At the tail of a small tracked robot, one axle carries the idler wheels of both tracks and is drawn rearward to tighten them. Distances are from the robot's centre plane.

- Wheels: bore 4.2 mm, 13 mm long, inner faces at ±78.5 mm. They turn freely on the axle, with about 0.3 mm of end play.
- Each is kept on by an 8 mm washer with a 2.7 mm hole and an M2.5 screw.
- The axle passes a slot 10.4 mm high in each side wall, between 57.5 and 60 mm, and slides 5 mm along it.
- Two M3 screws at ±47 mm, square to the axle, pull it to the rear.
- Load: 110 N forward on each wheel at ±83.5 mm when a track jams.
- Dry indoor use; one a year.

The pull acts 36.5 mm outside each tension screw, so the bar between the wheels must be stiff, while the wheels' bores allow only thin ends.

It is turned from 10 mm bright bar in 303 stainless, which cuts cleanly and needs no coating. The bar has 0.4 mm of play in the slots. M3 threads run straight through it at ±47 mm. There the bending is 110 N x 36.5 mm = 4.0 N m, about 80 MPa in the section left beside the hole. Each wheel's moment passes along the bar to the other screw, not into the walls.

The journals are 4 mm thick and 13.3 mm long: the wheel's 13 plus its end play. At their shoulders the stress is 110 N x 5.15 mm / 6.3 mm³ = 90 MPa. The washer clamps against the journal's end, so the wheel stays free. Each end has an M2.5 thread 6 mm deep. Overall length is 183.3 mm.

CAD program (OpenSCAD, mm):

```openscad
// Idler axle. Z runs along it from one end, X to the robot's rear; the robot's centre plane is at half its length, Z = 91.65. The track's pull goes from its cross holes into the tension screws, and its moment from one screw to the other.

$fn = 96;
eps = 0.01;

SIDES = [1, -1];
THREAD_PITCH = 0.45;  // M2.5
TAP_ROOM = 1.5;       // drilled under a blind thread
THREAD_EDGE = 0.1;    // chamfer of turned pieces' holes

AXLE_D = 4;
END_PLAY = 0.15;
IDLER_X = 78.5;
IDLER_JOURNAL = 13;
IDLER_BAR = 10;
TENSION_X = 47;

AXLE_THREAD = [2.5, 6];  // thread, depth
IDLER_AXLE_L = 2 * (IDLER_X + IDLER_JOURNAL + END_PLAY);
IDLER_SHOULDER = IDLER_JOURNAL + 2 * END_PLAY;
IDLER_AXLE_END = [
    [AXLE_D / 2 - 0.3, 0],
    [AXLE_D / 2, 0.3],
    [AXLE_D / 2, IDLER_SHOULDER],
    [IDLER_BAR / 2 - 0.5, IDLER_SHOULDER],
    [IDLER_BAR / 2, IDLER_SHOULDER + 0.5]
];
IDLER_AXLE_OUTLINE = concat(
    IDLER_AXLE_END,
    [for (i = [len(IDLER_AXLE_END) - 1 : -1 : 0])
        [IDLER_AXLE_END[i][0], IDLER_AXLE_L - IDLER_AXLE_END[i][1]]]
);
TENSION_THREAD = 3;

// A turned piece from the (radius, z) corners of its outline
module shaft(outline) {
    top = outline[len(outline) - 1][1];
    rotate_extrude()
        polygon(concat([[0, 0]], outline, [[0, top]]));
}

// A blind threaded hole, down from its chamfered mouth at Z = 0
module tapped(size, depth) {
    core = (size - THREAD_PITCH) / 2;
    drilled = -depth - TAP_ROOM;
    rotate_extrude()
        polygon([
            [0, eps],
            [size / 2 + THREAD_EDGE, eps],
            [size / 2 + THREAD_EDGE, 0],
            [size / 2, -THREAD_EDGE],
            [size / 2, -depth],
            [core, -depth],
            [core, drilled],
            [0, drilled - 0.6 * core]
        ]);
}

difference() {
    shaft(IDLER_AXLE_OUTLINE);

    translate([0, 0, IDLER_AXLE_L])
        tapped(AXLE_THREAD[0], AXLE_THREAD[1]);
    mirror([0, 0, 1])
        tapped(AXLE_THREAD[0], AXLE_THREAD[1]);

    for (side = SIDES)
        translate([0, 0, IDLER_AXLE_L / 2 + side * TENSION_X])
            rotate([0, 90, 0])
                cylinder(d = TENSION_THREAD, h = 2 * IDLER_BAR, center = true);
}
```
